Index and ring finger of a prosthetic hand share this first segment, so 60 are made a year. Its two joint axes are 35 mm apart. The knuckle holds it between round cheeks of 3 mm radius, 8.8 mm apart and 15 mm over both; the next segment enters it with a round tongue 7.3 mm wide and is 15.5 mm thick there, 6 mm of it behind the axis. Grooved pins, 2 × 14 mm, grip the inner piece of each joint and turn in the outer. The joints bend 90° and 92° and stop straight. A 0.8 mm tendon pulls with 52 N, 157 N at stall, at 11 mm from the knuckle's axis and 6.5 mm from the next. Elastic rings of 2 and 1.5 mm cord across the back straighten the finger. The fingertip, 81 mm from the knuckle, may be pushed sideways with 4 N.

The tendon's arm at the knuckle decides the depth: at 11 mm it needs the palm side at 13.5 mm, which makes the segment 19.5 mm thick. At the next joint 9.5 mm is enough, so the piece tapers toward 15.5 mm, and is down to 16.7 mm where the second bevel cuts the taper off. That also shortens the second bevel to 11.3 mm and leaves more pad to grip with.

The bevels, 45.5° and 46.5°, are the closed stops, and square shoulders at the back are the straight ones. An 8.3 mm tongue fits the knuckle. The far cheeks are 7.8 mm apart and 3.6 mm thick. Stall puts 79 N on each and the side push 4 × 46 / 10.9 = 17 N, together about 15 MPa on 3.1 mm of pin.

I print it in PLA on its flat back, so that bending runs along the layers. Tongue and cheeks slope where they face the bed and need no support. The slot's mouths are rounded to 3 mm for the line.

CAD program (CadQuery, mm):

```python
"""Medium proximal."""

import math
import cadquery as cq

BACK = 6  # joint axis to the back
EDGE = 1.2  # chamfer along the back
BEVEL_PLAY = 0.5  # degrees on each bevel: the two of a joint meet at the end of its range
JOINT_R, JOINT_PLAY = 3, 0.25  # each segment's round tongue lies between two round cheeks of the piece before it
JOINT_FLAT = 60  # degrees of both that face the printer's bed are cut to a slope, which needs no support
HINGE_PIN_D = 2
CHEEK_BORE, CHEEK_MOUTH = 2.1, 2.7  # its plain ends run in the cheeks
HOOK_W, CORD_PLAY, HOOK_LEAN, CUSP = 4, 0.4, 0.25, 0.9  # the elastic ring's hook and groove, and the slope that keeps it in
TENDON_D, SLOT_W, SLOT_H, MOUTH_R = 0.8, 1.6, 1.4, 3  # the line, its slot and the round mouths that it slides over
TAPER_SHORT = 7  # a segment thins from the end of its first bevel to so far before the next joint

width, length = 15, 35
# at the segment's own joint and at the next one
full, arm, front, cord, hook = (90, 92), (11, 6.5), (13.5, 9.5), (2, 1.5), (3.5, 3)


def bevel_run(k):
    """The slope of the two bevels that close joint k."""
    return math.tan(math.radians(full[k] / 2 + BEVEL_PLAY))


def fork_gap(k):
    """Half the gap between a joint's cheeks. The elastic ring lies in it, on the tongue."""
    return HOOK_W / 2 + cord[k] + CORD_PLAY


def bell_mouth(y, z, sense, run, inward, radius):
    """Where a slot's front wall, at y, would break out of the bevel of the joint at z, it swings round to meet that bevel square.
    Gives a point outside and the corner to be rounded. sense: 1 if the piece lies beyond the joint, -1 if before it."""
    out, inward = cq.Vector(0, -run, -sense).normalized(), inward.normalized()
    turn = out.getAngle(inward * -1)
    reach = radius * math.tan(turn / 2)
    corner = cq.Vector(0, y, z - sense * y * run) + inward * (reach / math.cos(turn))
    return [corner + out * (reach + 0.3), corner]


def slot_walls():
    """The front and the rear wall of the tendon's slot through the segment."""
    run, far = bevel_run(0), bevel_run(1)
    y0, y1 = TENDON_D / 2 - arm[0] - SLOT_H, -TENDON_D / 2 - arm[1]
    z0, z1 = -y0 * run, length + y1 * far
    along = cq.Vector(0, y1 - y0, z1 - z0)
    front_wall = bell_mouth(y0, 0, 1, run, along, MOUTH_R) + bell_mouth(y1, length, -1, far, along * -1, MOUTH_R)[::-1]
    rear_wall = [(y0 + SLOT_H, -1), (y0 + SLOT_H, z0), (y1 + SLOT_H, z1), (y1 + SLOT_H, length + 1)]
    return front_wall, [cq.Vector(0, y, z) for y, z in rear_wall]


def segment_wire(front, z):
    """Flat on the back, round on the palm side."""
    half = width / 2
    mid = half - front
    return (
        cq.Workplane("XY", origin=(0, 0, z))
        .polyline([(half, mid), (half, BACK - EDGE), (half - EDGE, BACK), (EDGE - half, BACK), (-half, BACK - EDGE), (-half, mid)])
        .ellipseArc(half, half, 180, 360)
        .close()
        .val()
    )


def bevel(z, run):
    """What is cut from the palm side of a segment's end, so that the joint can close. The two bevels are its stop."""
    return cq.Workplane("YZ").polyline([(0, z), (-16, z), (-16, z + 16 * run)]).close().extrude(10, both=True)


def line_slot(front_wall, rear_wall, radius):
    """A flat slot for a line, between two walls whose corners are rounded."""
    outline = cq.Wire.makePolygon(front_wall + rear_wall[::-1], close=True)
    bends = front_wall[1:-1] + rear_wall[1:-1]
    corners = [v for v in outline.Vertices() if any((v.Center() - p).Length < 1e-6 for p in bends)]
    return cq.Workplane("YZ").add(outline.fillet(radius, corners)).toPending().extrude(SLOT_W / 2, both=True)


def ring_groove(k, sense):
    """A horseshoe in the back, beyond (1) or before (-1) a joint. What stands inside it is the ring's hook, and leans away from the joint."""
    turn, deep = hook[k] - HOOK_LEAN * cord[k] / 2, BACK - JOINT_R + 1
    floor = cq.Workplane("XZ", origin=(0, JOINT_R, 0))
    outer = floor.slot2D(2 * turn + 2 * fork_gap(k), 2 * fork_gap(k), 90).val()
    inner = floor.slot2D(2 * turn + HOOK_W, HOOK_W, 90).val()
    return cq.Workplane(obj=cq.Solid.extrudeLinear(outer, [inner], cq.Vector(0, deep, sense * HOOK_LEAN * deep)))


def joint_seat(k):
    """What is cut from the end that a segment is pinned to: the bed of its tongue, and the ring's groove."""
    r, gap = JOINT_R + JOINT_PLAY, fork_gap(k)
    drop = math.sqrt(r**2 - (JOINT_R - CUSP) ** 2) + 0.1
    # no feather edge is left where bed and groove meet
    relief = cq.Workplane(origin=(0, JOINT_R - CUSP, -drop)).box(2 * gap, CUSP + 0.1, drop, centered=(True, False, False))
    # the straight joint stops on the shoulders, not on the hook
    shoulder = cq.Workplane(origin=(0, 0, -JOINT_PLAY)).box(2 * gap, BACK + 1, JOINT_PLAY, centered=(True, False, False))
    bed = cq.Workplane("YZ").circle(r).extrude(gap, both=True)
    return bed.union(relief).union(shoulder).union(ring_groove(k, -1))


def lug(sense, x, thickness):
    """Round a joint's axis: a cheek, which stands beyond (1) its piece, or a tongue, which stands before (-1) it."""
    flat = math.radians(JOINT_FLAT)
    return (
        cq.Workplane("YZ", origin=(x, 0, 0))
        .moveTo(JOINT_R, 0)
        .lineTo(JOINT_R * math.cos(flat), sense * JOINT_R * math.sin(flat))
        .threePointArc((-JOINT_R * math.cos(flat / 2), -sense * JOINT_R * math.sin(flat / 2)), (JOINT_R, 0))
        .close()
        .extrude(thickness)
    )


def cheek_bore():
    """Through both cheeks, with a lead-in at each end."""
    side = [(width / 2 - (CHEEK_MOUTH - CHEEK_BORE) / 2, CHEEK_BORE / 2), (width / 2, CHEEK_MOUTH / 2), (width / 2 + 0.5, CHEEK_MOUTH / 2), (width / 2 + 0.5, 0)]
    return cq.Workplane("XY").polyline(side + [(-x, r) for x, r in side[::-1]]).close().revolve(360, (0, 0, 0), (1, 0, 0))


# along the segment: z, and how far its palm side lies from the line of its joint axes
fronts = [(0, front[0]), (front[0] * bevel_run(0), front[0]), (length - TAPER_SHORT, front[1]), (length, front[1])]
piece = cq.Workplane(obj=cq.Solid.makeLoft([segment_wire(depth, z) for z, depth in fronts], True))
piece = piece.cut(bevel(length, -bevel_run(1))).cut(bevel(0, bevel_run(0)))
piece = piece.cut(line_slot(*slot_walls(), MOUTH_R))

# the fork for the next segment
end = (0, 0, length)
gap = fork_gap(1)
piece = piece.cut(joint_seat(1).translate(end))
for x in (-width / 2, gap):
    piece = piece.union(lug(1, x, width / 2 - gap).translate(end))
piece = piece.cut(cheek_bore().translate(end))

# the segment's own joint
tongue = fork_gap(0) - JOINT_PLAY
piece = piece.cut(ring_groove(0, 1))
for side in (-1, 1):  # the beds of the cheeks that it lies between
    piece = piece.cut(cq.Workplane("YZ", origin=(side * tongue, 0, 0)).circle(JOINT_R + JOINT_PLAY).extrude(side * width / 2))
piece = piece.union(lug(-1, -tongue, 2 * tongue))
piece = piece.cut(cq.Workplane("YZ").circle(HINGE_PIN_D / 2).extrude(tongue, both=True))

result = piece
```
